Second of three segments in a passive thumb splint: it holds the thumb's first bone and links the segments before and after it. Datum: the rear screw's axis at the top of the rear segment's tongue; x to the tip, z out of the thumb's back; mm.

1. Rear: a tongue 11.4 wide and 4.6 thick, top at z = 0, ends at x = 6 and slides ±2. A shoulder screw comes up through it into this part, with an M2 thread.
2. Thumb: 21 across, axis at z = -14.5 around x = 12 to 24. It must go in sideways.
3. Front: from x = 15 the line dips by 14°, and the tip segment's screw is 15 further on. That segment's groove is 12 wide, its cover starts 10 behind its screw, and it slides ±2.
4. A 2 mm elastic cord on the +y flank pulls this part back.
5. 18 N on the thumb's pad, 17 ahead of the front screw.

Going in sideways calls for an open clip. It wraps 216° round the thumb and leaves a mouth of about 20 mm for a 21 mm thumb, so it gives a little and then stays on. The wall is 1.5 mm of sintered PA12.

Over the rear joint sits an oval cover, 24 by 14 by 4.8 mm, with a 12 mm groove for the tongue and a hole for an M2 insert above it. A solid neck, 11.8 mm wide and about 6 mm high, ties cover, clip and front tongue together.

The front tongue is 11.4 by 4.6 mm, slotted for the 4 mm of travel. With the slide fully out, 18 N × 21 mm on about 22 mm³ is 17 MPa at its weakest section. The neck ends at x = 17, because the tip segment's cover slides back to 18. From there on the clip's crown is cut away, as it would meet the tongue's underside at a slant and leave crevices for powder and sweat.

The thumb's back lies at z = -4, and the neck's underside at -3.7 stays off it; a neck as deep as the rear tongue would dig in. The front tongue starts with its top at z = 3. Level with the rear tongue, its underside would fall to -7 at x = 24 and press 3 mm into the thumb; 3 mm higher, it only just comes down to the skin there. The tip segment's cover and screw rise with it, so that segment's designer is asked to hang its cup 3 mm lower under the cover, joined to it by solid plastic, to stay on the thumb.

Printed cover up, the front tongue lies at 14° to the layers, which this stress allows.

The model, in CadQuery:

```python
"""Thumb ring. An open clip on the thumb's first bone."""

import math
import cadquery as cq

PLAY = 0.3  # a side, between sintered pieces that slide on each other
INSERT_LENGTH = {2: 3, 3: 5}
CORD_HOLE = 1.5
GUIDE_D = 3.5
PIVOT_HEAD = (5, 0.8)
PIVOT_SHOULDER = (3, 1.4)
THUMB_RING_EYE = 64
THUMB_BAND = 2
THUMB_WALL = 1.5
THUMB_TONGUE = (11.4, 4.6)
THUMB_TRAVEL = 2
THUMB_NECK, THUMB_CLIP, THUMB_RING_DROP = (9, 17, 2.2), 108, 2.5  # the neck between ring and cover: from, to, top; the ring's half angle
THUMB_JOINTS, THUMB_KINK, COVER_SIZE = (50.5, 15), (15, 14), (24, 14, 4)  # the kink: where, and by how many degrees
THUMB_RING_X = (12, 24)
THUMB_RING_R = 12
THUMB_LIFT = 3  # of the front tongue over the rear one, to keep it off the thumb's back


def polar(radius, angle):
    """A point at an angle from the upright."""
    return (radius * math.sin(math.radians(angle)), radius * math.cos(math.radians(angle)))


def block(x, y, z):
    """A box between two values of x, y and z."""
    return cq.Workplane(origin=(x[0], y[0], z[0])).box(x[1] - x[0], y[1] - y[0], z[1] - z[0], centered=False)


def about(size):
    return (-size / 2, size / 2)


def round_x(d, x, y=0, z=0):
    return cq.Workplane("YZ", origin=(x[0], y, z)).circle(d / 2).extrude(x[1] - x[0])


def sector(inner, outer, start, end):
    """Part of a ring, between two angles from the upright."""
    middle = (start + end) / 2
    return (
        cq.Workplane("YZ", origin=(THUMB_RING_X[0], 0, centre))
        .moveTo(*polar(inner, start))
        .threePointArc(polar(inner, middle), polar(inner, end))
        .lineTo(*polar(outer, end))
        .threePointArc(polar(outer, middle), polar(outer, start))
        .close()
    )


def eyelet(body, radius, angle, x, bore=CORD_HOLE):
    """A short cord guide along x, on a shell of that outer radius."""
    y, z = polar(radius + bore / 2 - 0.1, angle)
    return (
        body
        .union(round_x(GUIDE_D - CORD_HOLE + bore, x, y, centre + z))
        .cut(round_x(bore, (x[0] - 0.5, x[1] + 0.5), y, centre + z))
    )


def thumb_tongue(start, joint):
    """A tongue with a slot, which slides under the cover of the next segment. Its top is z = 0."""
    part = block((start, joint + THUMB_TRAVEL + 4), about(THUMB_TONGUE[0]), (-THUMB_TONGUE[1], 0))
    for top, wide in ((0, PIVOT_SHOULDER[0] + PLAY), (PLAY - PIVOT_SHOULDER[1], PIVOT_HEAD[0] + 2 * PLAY)):
        part = part.cut(
            cq.Workplane(origin=(joint, 0, top))
            .slot2D(2 * THUMB_TRAVEL + wide, wide)
            .extrude(-THUMB_TONGUE[1])
        )
    return part


def thumb_cover():
    """The oval cover over a thumb joint, grooved for the tongue. The origin is on the tongue's top."""
    return (
        cq.Workplane(origin=(2, 0, -0.8))
        .slot2D(*COVER_SIZE[:2])
        .extrude(COVER_SIZE[2] + 0.8)
        .faces(">Z").edges().fillet(1.8)
        .cut(block((-COVER_SIZE[0], 2 * THUMB_TRAVEL + 4.5), about(THUMB_TONGUE[0] + 2 * PLAY), (-2, 0.1)))
        .cut(cq.Workplane().circle(3 / 2).extrude(INSERT_LENGTH[2] + 0.1))
    )


(start, end), centre = THUMB_RING_X, -THUMB_RING_R - THUMB_RING_DROP
part = sector(THUMB_RING_R - THUMB_WALL, THUMB_RING_R, -THUMB_CLIP, THUMB_CLIP).extrude(end - start)
part = part.cut(block((THUMB_NECK[1], end + 1), about(COVER_SIZE[1] + 1), (-THUMB_RING_R / 2, 1)))
for s in (-1, 1):
    part = eyelet(part, THUMB_RING_R, s * THUMB_RING_EYE, (start + 2.5, end - 2.5), THUMB_BAND + 0.2 if s > 0 else CORD_HOLE)
part = eyelet(part, THUMB_RING_R, 10 - THUMB_CLIP, (start + 3.5, end - 3.5))
part = part.union(thumb_cover())
part = part.union(
    block(THUMB_NECK[:2], about(THUMB_TONGUE[0] + 0.4), (centre + THUMB_RING_R - THUMB_WALL + PLAY, THUMB_NECK[2]))
)  # clear of the thumb's back
part = part.union(
    thumb_tongue(-1.5, THUMB_JOINTS[1])
    .rotate((0, 0, 0), (0, 1, 0), THUMB_KINK[1])
    .translate((THUMB_KINK[0], 0, THUMB_LIFT))
)

result = part
```
